The sensor shelf at the front of our drone nods when the rotors shake it at about 48 Hz. Two identical props, left and right, should tie it to the cross frame behind: 40,000 a year.

Datum: the line where the shelf's underside would meet the frame's front face. The shelf is level and the frame's face vertical. The shelf has a 4.5 mm hole 69 mm ahead of the datum. The frame has an M4 thread, square to its face, 88.5 mm below the datum.

The shelf carries about 2 kg in all and sees 2 g, so stiffness counts more than strength. Once the nose is assembled, a driver reaches the shelf's hole only from above and the frame's thread only from the front; no spanner gets underneath. Shelf and frame can be a few tenths out to each other. It is damp in there.

The two faces stand square to each other, so a straight diagonal between them carries the shelf's nodding as plain push and pull. I make it a strip of 5052-H32, 18 mm wide and 3 mm thick, with a foot bent at each end. This alloy takes the 3 mm inside bend radius without cracking.

The feet are short: from each hole, 12 mm to the corner and 9 mm to the end. A longer foot would bend like a spring and give away the diagonal's stiffness.

No spanner reaches the underside, so the upper foot has a 5.4 mm hole for a pressed-in M4 nut, and the screw goes in from above. The lower hole is 4.8 mm for an M4 screw, which allows 0.4 mm of error up, down and sideways. Fore and aft, the shelf's 4.5 mm hole allows 0.25 mm, and the strip flexes by another 0.2 mm under less than 10 N as the screws draw it in.

A progressive die punches, bends and cuts it off. The nut is pressed in afterwards.

The model, in CadQuery:

```python
"""Nose strut, drawn at x = 0. y runs to the rear and z up; the brief's datum lies at y = -391, z = 523."""

import math
import cadquery as cq

FRONT_Y = -333
FRONT_Z = 482
FRAME_DEPTH = 58
FRAME_BOTTOM = -46
STRUT_Y, STRUT_W, STRUT_FOOT, STRUT_KNEE = -460, 18, 9, 12  # two struts keep the nose from nodding with the rotors
SHELF_Z = 523
SHELF_T = 3
SHELF_R = 3
CLINCH_D = 5.4

STRUT_Z, STRUT_BACK = FRONT_Z + FRAME_BOTTOM - 1.5, FRONT_Y - FRAME_DEPTH
STRUT_LINE = [
    *[(STRUT_Y + y, SHELF_Z - SHELF_T / 2) for y in (-STRUT_FOOT, STRUT_KNEE)],
    *[(STRUT_BACK - SHELF_T / 2, STRUT_Z + z) for z in (STRUT_KNEE, -STRUT_FOOT)],
]

# sharp corners of the bent strip, half the thickness to either side of the middle line
(front, _), (top_y, top_z), (low_y, low_z), (_, bottom) = STRUT_LINE
slope = math.atan2(top_z - low_z, low_y - top_y)
half = SHELF_T / 2
top_miter = half * math.tan(slope / 2)
low_miter = half * math.tan((math.pi / 2 - slope) / 2)
outer = [(top_y + top_miter, top_z + half), (low_y + half, low_z + low_miter)]
inner = [(top_y - top_miter, top_z - half), (low_y - half, low_z - low_miter)]

strut = (
    cq.Workplane("YZ")
    .polyline([
        (front, top_z + half),
        *outer,
        (low_y + half, bottom),
        (low_y - half, bottom),
        *reversed(inner),
        (front, top_z - half),
    ])
    .close()
    .extrude(STRUT_W / 2, both=True)
)

# bends
for corners, radius in ((inner, SHELF_R), (outer, SHELF_R + SHELF_T)):
    for y, z in corners:
        strut = strut.edges("|X").edges(cq.selectors.NearestToPointSelector((0, y, z))).fillet(radius)

# holes in the two feet
strut = strut.cut(
    cq.Workplane("XY", origin=(0, STRUT_Y, SHELF_Z)).circle(CLINCH_D / 2).extrude(-SHELF_T)
)
strut = strut.cut(
    cq.Workplane("XZ", origin=(0, STRUT_BACK, STRUT_Z)).circle(4.8 / 2).extrude(SHELF_T)
)

result = strut
```
